Four TO-247 transistors in a 400 V bridge give off 5 W each and need cooling in a forced air stream. They stand on a circuit board, two on each side of a middle plane, at x -11.5 and 11.5 from the sink's centre. Their backs are 4.25 mm from that plane and their lead holes, 1.6 mm wide, 6.65 mm. The bodies reach from 4.6 to 25.6 mm above the board, with a mounting hole at 19.5 mm. Air flows along x. The sink is tied to the 400 V minus, so it must stay 3 mm from the lead holes, and each back has a 0.25 mm insulating pad. There is room for 56 mm in x and 41 mm in height; across, 16 mm on the side where a wire plug stands and 31 mm on the other. Yearly quantity: 100,000.

An extrusion in aluminium 6063 gives the whole profile, and sawing, drilling and tapping finish it. A web 8 mm thick stands between the transistors, so that one M3 screw through it clamps a pair, one on each side.

At the board the web would come within 1.9 mm of the lead holes. I narrow it to a foot of 5 mm, which leaves 3.3 mm, and let it widen to 8 mm by 3 mm height, below the bodies.

Above the transistors, at 26.5 mm, a plate 2.5 mm thick spreads the heat to ten fins, 1.3 mm thick at 4.7 mm pitch and 11 mm high. They run along the air. Over the 46 mm length their sides give about 100 cm². The fins sit 7 mm off centre, away from the wire plug, which uses the wider side. Two tapped holes in the foot, 40 mm apart, hold the sink to the board. The temperature rise is to be measured.

The part in CadQuery (millimetres):

```python
"""Heat sink."""

import cadquery as cq

SINK_WEB, SINK_FOOT, SINK_PLATE, FIN_T, FIN_PITCH, SINK_TAP = (8, 26.5), 5, 2.5, 1.3, 4.7, 8
MAIN_FINS = (46, 40, 10, 7)
DEVICE_X = (-11.5, 11.5)
DEVICE_HOLE = 19.5


def about(middle, width):
    return middle - width / 2, middle + width / 2


def sink_screws(fins):
    return [(x, 0) for x in about(0, fins[0] - 6)]


def extruded_sink(fins, stem):
    """A stem that stands on the board, under a plate with upright fins."""
    length, height, count, middle = fins
    profile = cq.Workplane("YZ", origin=(-length / 2, 0, 0))
    plate = (
        profile.center(middle, SINK_WEB[1] + SINK_PLATE / 2)
        .rect((count - 1) * FIN_PITCH + FIN_T, SINK_PLATE)
        .extrude(length)
    )
    upright = (
        profile.center(middle, (SINK_WEB[1] + height) / 2)
        .rarray(FIN_PITCH, 1, count, 1)
        .rect(FIN_T, height - SINK_WEB[1])
        .extrude(length)
    )
    return (
        profile.polyline(stem).close().extrude(length)
        .union(plate)
        .union(upright)
        .edges("|X")
        .fillet(0.5)
        .faces("<Z")
        .workplane(origin=(0, 0, 0))
        .pushPoints(sink_screws(fins))
        .hole(3, SINK_TAP)
    )


fins = MAIN_FINS

web, foot, high = SINK_WEB[0] / 2, SINK_FOOT / 2, SINK_WEB[1]
half = [(foot, 0), (foot, 1.5), (web, 3), (web, high)]  # the narrow foot keeps 3 mm from the 400 V pads
sink = (
    extruded_sink(fins, half + [(-y, z) for y, z in half[::-1]])
    .copyWorkplane(cq.Workplane("XZ", origin=(0, -web, 0)))
    .pushPoints([(x, DEVICE_HOLE) for x in DEVICE_X])
    .hole(3.4, SINK_WEB[0])
)

result = sink
```
